- Brace between the two rear legs of a welded steel stand that carries a magazine lift. It keeps the stand from swaying sideways.
- Datum: the stand's middle and the floor. The legs are 50 mm square tubes with 3 mm walls, centred at ±235 mm. They run from 168 to 505 mm up, between a lower and an upper cross rail.
- The brace goes on the legs' rear faces, which are flush.
- Load: the lift weighs about 100 kg by estimate. When it is dragged sideways into place, friction of 0.5 at its feet gives 490 N.
- Indoors, dry, at the back of the machine.
- 80 a year.

Without a brace, a sideways push bends the legs over their whole 337 mm and works on the welds at their ends. A plate across both legs makes them act as one. Reaching from 245 to 480 mm up, it leaves them only 77 mm below and 25 mm above in which to bend.

The plate carries the push as shear in its own plane: 490 N / (470 x 2 mm) = 0.5 MPa. Thickness is therefore no matter of strength, and 2 mm S235 will do.

It is 470 mm wide, so its side edges end on the legs' centrelines. Each overlaps its leg by 25 mm, and the weld runs on the flat of the tube, well away from the rounded corner.

A flat plate needs no bending. The laser cuts it in one pass, with 4 mm corner radii, and it is powder coated after welding.

CAD program (build123d, mm):

```python
"""Stand back. It braces the rear legs.

x = 0 is the stand's middle and z = 0 the floor; y = 0 is the legs' rear faces, 260 behind the stand's middle.
"""

import math
from build123d import *

TUBE = 50
STAND = 520
STAND_BACK, STAND_BACK_ZS = 2, (245, 480)


def both(size, about=0):
    return about - size, about + size


def rect(us, vs, r=0):
    return [(us[0], vs[0], r), (us[1], vs[0], r), (us[1], vs[1], r), (us[0], vs[1], r)]


def prism(plane, corners, span, mode=Mode.ADD):
    """An outline of (u, v) or (u, v, radius), extruded over span; on Plane.XZ the span is in y."""
    start, end = sorted(-v for v in span) if plane == Plane.XZ else sorted(span)
    with BuildSketch(plane.offset(start)) as sketch:
        Polygon(*[c[:2] for c in corners], align=None)
        for r in sorted({c[2] for c in corners if c[2:] and c[2]}):
            fillet([v for v in sketch.vertices() if any(c[2:] == (r,) and math.dist((v.X, v.Y), c[:2]) < 0.001 for c in corners)], r)
    extrude(sketch.sketch, amount=end - start, dir=plane.z_dir, mode=mode)


STAND_LEG = (STAND - TUBE) / 2

with BuildPart() as part:
    prism(Plane.XZ, rect(both(STAND_LEG), STAND_BACK_ZS, 4), (0, STAND_BACK))

result = part.part
```
